Eleven leads of up to 5 mm leave a robot's shoulder in two flat rows and must enter the hollow upper arm along its turning axis. Distances y run along that axis, and heights are from the floor.

The leads come out of a 34 × 12 mm slot at y = 96, height 310, in a flat face with two M5 threads 27.5 mm to either side at height 306. Under this face, below height 300.2, the shoulder stands out as a ledge to y = 102. The axis is at height 403. There the arm's cap, with a Ø41.6 hole, turns by 100° each way; its outer face is at y = 155, and a V-ring for a 40 mm shaft, 7 mm long, is to run on it. A rubber insert, made for a 34 × 12 mm hole and 12 mm long, must grip the leads at the arm's end. Beyond y = 155, stay within 30 mm of the axis at the top, 25 mm at the sides and inside y = 215, because the folded wrist passes. Doors and workpieces may knock it. 400 a year.

A hose would sag into the wrist's path and let the leads work at the turning end, so this is a rigid duct. Two bends with a flat inner section suit an A356 sand casting with one core, parted down its middle and milled from two sides.

The way inside follows the rows of leads: a slot of 33 × 11 mm with walls of about 3.5 mm. It rises through a wide bend of 64 mm radius and turns onto the axis through one of 25 mm. There the thickest lead lies in the inner row and bends at 22.4 mm, 4.5 diameters, which is enough for a lead that lies still. The upright leg stands at y = 185 and its outer face at 194.

At the arm's end a Ø40 spigot enters the cap's hole with 0.8 mm all round. It carries the V-ring, backed by a shoulder at y = 162. Its mouth is milled to 34 × 12 mm, 12 mm deep, for the insert. The foot is 7.5 mm thick, with two screw holes and spots for their washers faced down to 5 mm.

The foot's underside lies only 0.5 mm over the shoulder's ledge, and a sand casting may well be 0.8 mm out, so that a foot left as cast may not seat. The underside is therefore cast with 2.5 mm of stock and milled to height 300.7 as far as y = 105, just past the foot's back, in the same setting as the foot's face. The screw holes are Ø5.3. The usual Ø5.5 would leave 0.25 mm of play a side, which can turn the duct on its foot and carry the spigot, 97 mm higher, 0.9 mm aside, so that it rubs in the cap's hole; Ø5.3 keeps this to 0.55 mm.

The part in CadQuery (millimetres):

```python
"""J2 conduit. The spigot holds an insert, and carries a V-ring that runs on the hub cap."""

import math
import cadquery as cq

J2_HEIGHT = 403
UPPER_OFFSET = 95
DRAFT = 1.1
ALLOWANCE = 2.5
SLOPE = math.tan(math.radians(DRAFT))
LEAD = 0.5
REAR_DECK = 310
TUNNEL_AT = 310
TUNNEL_WIDTH = 34
TUNNEL_HEIGHT = 12
HUMP_HALF = 24
HUMP_TOP = 321.5
CONDUIT_SEAT, CONDUIT_FOOT, CONDUIT_SCREW_AT, CONDUIT_SPOT_D, CONDUIT_WALL = 96, (34, 5), (27.5, 306), 12, 3
CONDUIT_UNDER, CONDUIT_HOLE_D = (105, 300.7), 5.3  # how far and to what height the foot's underside is milled; close holes, which keep the spigot off the hub cap
CONDUIT_Y, CONDUIT_BENDS, CONDUIT_R, CONDUIT_COLLAR_R, CONDUIT_END, V_RING = 185, (64, 25), 20, 24, 147, (5, 7)
SEAL_LENGTH = 12
HUB_BACK = 48
HUB_CAP_HEIGHT = 12
AT_MOUTH = cq.Plane(origin=(0, CONDUIT_SEAT, TUNNEL_AT), xDir=(1, 0, 0), normal=(0, 1, 0))
AT_SPIGOT = cq.Plane(origin=(0, CONDUIT_END, J2_HEIGHT), xDir=(1, 0, 0), normal=(0, 1, 0))


def mirrored(half):
    """An outline's right half, with its left half."""
    return half + [(-x, y) for x, y in half[::-1] if x]


def tunnel_plan(plane, grow=0):
    return cq.Workplane(plane).slot2D(TUNNEL_WIDTH + 2 * grow, TUNNEL_HEIGHT + 2 * grow)


V_RING_AT = UPPER_OFFSET + HUB_BACK + HUB_CAP_HEIGHT
CONDUIT_COLLAR = V_RING_AT + V_RING[1]


def conduit_way(end):
    """From the tunnel's mouth round two bends onto the J2 axis."""
    low, high = CONDUIT_BENDS
    return (
        cq.Workplane("YZ")
        .moveTo(CONDUIT_SEAT, TUNNEL_AT)
        .lineTo(CONDUIT_Y - low, TUNNEL_AT)
        .tangentArcPoint((CONDUIT_Y, TUNNEL_AT + low), relative=False)
        .lineTo(CONDUIT_Y, J2_HEIGHT - high)
        .tangentArcPoint((CONDUIT_Y - high, J2_HEIGHT), relative=False)
        .lineTo(end, J2_HEIGHT)
        .wire()
    )


def conduit_casting():
    """This casting parts across x."""
    (half, thick), wide, high, stock = CONDUIT_FOOT, TUNNEL_WIDTH / 2 + CONDUIT_WALL, TUNNEL_HEIGHT / 2 + CONDUIT_WALL, ALLOWANCE + 0.5
    front, back, low, edge = CONDUIT_SEAT - stock, CONDUIT_SEAT + thick + ALLOWANCE, CONDUIT_UNDER[1] - ALLOWANCE, high - wide * SLOPE / 2

    foot_outline = (
        cq.Workplane("XZ", origin=(0, CONDUIT_SEAT, 0))
        .polyline(mirrored([(half, low - 1), (half, REAR_DECK + 3), (HUMP_HALF - 4, HUMP_TOP + 1)]))
        .close()
        .extrude(CONDUIT_SEAT - back - 1)
        .edges("|Y")
        .edges(">>Z[1]")
        .fillet(4)
    )
    foot = (
        cq.Workplane("YZ")
        .polyline([(front, low), (back, low), (back, HUMP_TOP), (front, HUMP_TOP)])
        .close()
        .extrude(half + 1, taper=DRAFT)
        .mirror("YZ", union=True)
        .intersect(foot_outline)
    )

    collar_section = (
        cq.Sketch()
        .polygon([
            (0, CONDUIT_END - stock),
            (CONDUIT_COLLAR_R, CONDUIT_END - stock),
            (CONDUIT_COLLAR_R, CONDUIT_COLLAR + CONDUIT_WALL),
            (0, CONDUIT_COLLAR + 3 * CONDUIT_WALL),
            (0, CONDUIT_END - stock),
        ])
        .vertices(">XY")
        .fillet(1.5)
    )
    collar = (
        cq.Workplane("ZY", origin=(0, 0, J2_HEIGHT))
        .placeSketch(collar_section)
        .revolve(360, (0, 0, 0), (0, 1, 0))
    )

    points = mirrored([(0, -edge - wide * SLOPE), (wide, -edge), (wide, edge), (0, edge + wide * SLOPE)])
    tube_section = cq.Sketch().polygon(points + points[:1]).vertices("<X or >X").fillet(high - 1)
    tube = cq.Workplane(AT_MOUTH).placeSketch(tube_section).sweep(conduit_way(CONDUIT_END + 5))

    return collar.union(tube).union(foot)


def conduit_core():
    return tunnel_plan(AT_MOUTH, -LEAD).sweep(conduit_way(CONDUIT_END + SEAL_LENGTH))


beyond = CONDUIT_COLLAR_R + 1
turned = (
    cq.Workplane("ZY", origin=(0, 0, J2_HEIGHT))
    .polyline([
        (0, CONDUIT_END - 5),
        (beyond, CONDUIT_END - 5),
        (beyond, CONDUIT_COLLAR),
        (CONDUIT_R, CONDUIT_COLLAR),
        (CONDUIT_R, CONDUIT_END + 1),
        (CONDUIT_R - 1, CONDUIT_END),
        (0, CONDUIT_END),
    ])
    .close()
    .revolve(360, (0, 0, 0), (0, 1, 0))
)

# the underside, clear of the shoulder's ledge
underside = (
    cq.Workplane("XY")
    .box(4 * CONDUIT_FOOT[0], 20, 10, centered=(True, False, False))
    .translate((0, CONDUIT_UNDER[0] - 20, CONDUIT_UNDER[1] - 10))
)

part = (
    conduit_casting()
    .cut(conduit_core())
    .cut(turned)
    .cut(tunnel_plan(AT_SPIGOT).extrude(SEAL_LENGTH))
    .cut(underside)
)

screw_x, screw_z = CONDUIT_SCREW_AT
spot_depth = 2 * ALLOWANCE
result = (
    part
    .copyWorkplane(cq.Workplane("ZX", origin=(0, CONDUIT_SEAT + CONDUIT_FOOT[1] + spot_depth, 0)))
    .pushPoints([(screw_z, screw_x), (screw_z, -screw_x)])
    .cboreHole(CONDUIT_HOLE_D, CONDUIT_SPOT_D, spot_depth)
)
```
